An indoor bench-top gantry is built from profiles 40 mm wide and 15 mm high, and this part closes six of their ten ends, 1,800 a year, of which 600 sit on a beam without a screw. Measured from the profile's underside on its centre line, the end has two M5 threads, 14 mm deep, 8 mm up and 10 mm to each side, and a ball screw's axis lies 45 mm up, with a 608 bearing (22 mm outside, 7 mm wide) that starts level with the profile's end and must slide as lengths differ by up to 0.13 mm. The part also stops the carriage, which a stalled motor can press on it with 680 N at the screw's height, and keeps loose nuts in the slots of an upright profile; free room is 12 mm outward, 65 mm up and the profile's width across.

One plate has to guide a sliding bearing, close the slots and stop a carriage. The bearing seat needs cutting in any case, and 1,800 a year don't call for casting tools, so it is milled from 6061-T6 and anodised.

It is as wide as the profile, 40 mm, and covers all its slots. Its height of 59 mm leaves 3 mm of metal above the 22 mm seat. The seat is 8 mm deep for a 7 mm bearing: 1 mm to spare where 0.13 mm is needed.

The screw heads are sunk 5.2 mm. Standing proud of a 10 mm plate, they would reach 15 mm, and only 12 mm are free.

A stalled motor bends the plate at its screws with 680 x (45 - 8) = 25,200 N mm. Counting only the 21 mm of width outside the counterbores, that is 25,200 / (21 x 10² / 6) = 72 MPa, well within 6061-T6.

The model, in CadQuery:

```python
"""End plate, lying on its inner face: y runs up from the profile's underside, z outward from the profile's end."""

import cadquery as cq

EDGE, LEAD_IN = 0.5, 0.3  # chamfers round the plate, and at the mouth of the bearing seat
CLEAR = {3: 3.4, 4: 4.5, 5: 5.5}  # ISO 273 clearance holes
SINK = {4: (8, 4.5), 5: (9.5, 5.2)}  # counterbores for ISO 4762 heads: diameter, depth
WIDTH = 40
PORTS = [(-10, 8), (10, 8)]
AXIS = 45  # height of the ball screw
PLATE = 10
END_H, END_R = 59, 2.5
FLOAT_D = 22
FLOAT_SEAT = 8


def slab(outline, thickness):
    """A plate with both rims chamfered."""
    return (
        cq.Workplane("XY")
        .placeSketch(outline)
        .extrude(thickness)
        .faces("|Z")
        .edges()
        .chamfer(EDGE)
    )


outline = (
    cq.Sketch()
    .push([(0, END_H / 2)])
    .rect(WIDTH, END_H)
    .reset()
    .vertices(">Y")
    .fillet(END_R)
    .reset()
)
seat = cq.Workplane("XY").center(0, AXIS).circle(FLOAT_D / 2).extrude(FLOAT_SEAT)

plate = (
    slab(outline, PLATE)
    .cut(seat)
    .faces("<Z")
    .edges(cq.selectors.RadiusNthSelector(-1))
    .chamfer(LEAD_IN)
)
plate = (
    plate.faces(">Z")
    .workplane(origin=(0, 0, PLATE))
    .pushPoints(PORTS)
    .cboreHole(CLEAR[5], SINK[5][0], SINK[5][1])
)

result = plate
```
